In a small ROV's claw, a pin drives each jaw through a slot. Put something between pin and slot that spares the slot's wall.

The pin is a fixed stainless shank of 4.15 mm, square to the jaw. The slot is 5.47 mm wide over its coat, through a hard-anodised aluminium root 5.6 mm thick that yields at 276 MPa. The pin travels 13.7 mm along the slot while the jaw turns 41° about it. The jaw can give the piece up to 9 mm of length along the slot.

A haul presses pin against wall with 3.4 kN at rest; the motor moves the joint under up to 1.1 kN. At assembly the piece sits in the slot in grease while the root slides between two cheeks, so it may not stand out of either face. Sea water gets everywhere. Quantity: 300 a year.

A roller touches the wall along a line. At 5.4 mm diameter and 3.4 kN that means about 2,000 MPa, which would dent the aluminium. A block that turns on the pin and slides on a flat spreads the load: 3 × 5.3 mm gives 3,360 / 15.9 = 211 MPa, below yield.

The flat lies between two round ends, so the block fits the milled slot and is 8.4 mm long in all. It is 5.4 mm wide, which leaves 0.07 mm of play, and 5.5 mm thick, just below both faces of the root.

The 4.2 mm bore leaves only 0.6 mm of wall beside the pin, too thin for a soft material. 316 on a 316 pin can gall, so I use S21800, a marine stainless that resists it but cuts more slowly. The product's parts list still calls for 316 here; it must say S21800 before any blocks are made. Bore and both flats are milled in one clamping to keep them parallel, and the joint is greased.

The model, in CadQuery:

```python
"""Slide block."""

import cadquery as cq

tongue_t = 5.6
lead_in = 0.3
cam_w = 5.5
pin_d = 4.2  # the bore, H7 and greased; the pin itself is 4.15
block_w, block_flat, block_t = cam_w - 0.1, 3, tongue_t - 0.1
block_chamfer = 0.1  # outside; the bore has the usual lead-in

block = (
    cq.Workplane("XY", origin=(0, 0, -block_t / 2))
    .slot2D(block_flat + block_w, block_w)
    .extrude(block_t)
    .faces("|Z")
    .edges()
    .chamfer(block_chamfer)
    .faces(">Z")
    .workplane(origin=(0, 0, 0))
    .hole(pin_d)
    .faces("|Z")
    .edges(cq.selectors.RadiusNthSelector(0))
    .chamfer(lead_in)
)

result = block
```
